Each side of a spray drone rests on one of these runners, held under two legs that stand 63 mm either side of its middle. Each leg's clamp has an 18 mm bore, 44 mm long, and an M4 bolt through the runner's axis, across it and 18° off level; outside the clamps the runner carries a foam sleeve, 150 mm long, at each end, and these touch the ground. A hard landing can put 590 N on one runner, shared by its two ends, in wet soil and pesticide, and 4,000 are needed a year.

Each end takes 295 N. If it acts at the middle of the foam, 94 mm outside the leg, the runner bends by 28 N m. An 18 x 1.5 mm tube has a section modulus of 296 mm³, so it sees 94 MPa, well below the roughly 170 MPa yield of 6063-T6. A load at the foam's outer end, 169 mm from the leg, would just about reach yield.

The length is 464 mm. That leaves 147 mm outside each clamp, so a 150 mm foam sleeve is pushed up snugly against it.

The 4.2 mm bolt holes lie 63 mm either side of the middle. They run 18° off level, close to the neutral axis for landing loads, and cost little strength. Sawing and cross-drilling in a jig is all the tube needs, and anodising protects it from soil and chemicals.

CAD program (FreeCAD, mm):

```python
"""Skid, drawn along Z from one end, not from its middle; its bolt holes run along X, which lies 18° off level on the drone."""

import FreeCAD as App
import Part
from FreeCAD import Vector

SKID_L = 464
SKID_D = 18
LEG_Y = 63
GEAR_WALL = 1.5
CROSS_D = 4.2
X = Vector(1, 0, 0)
SIDES = (1, -1)


def peg(at, way, d, length):
    """A round boss, pin or hole."""
    return Part.makeCylinder(d / 2, length, Vector(*at), way)


def washer(outer, inner, thick):
    ring = Part.makeCylinder(outer / 2, thick)
    return ring.cut(Part.makeCylinder(inner / 2, thick))


def tube(d, length):
    return washer(d, d - 2 * GEAR_WALL, length)


SKID_HOLES = [SKID_L / 2 + s * LEG_Y for s in SIDES]

skid = tube(SKID_D, SKID_L)
skid = skid.cut([peg((-SKID_D, 0, z), X, CROSS_D, 2 * SKID_D) for z in SKID_HOLES])

result = skid
Part.show(result)
```
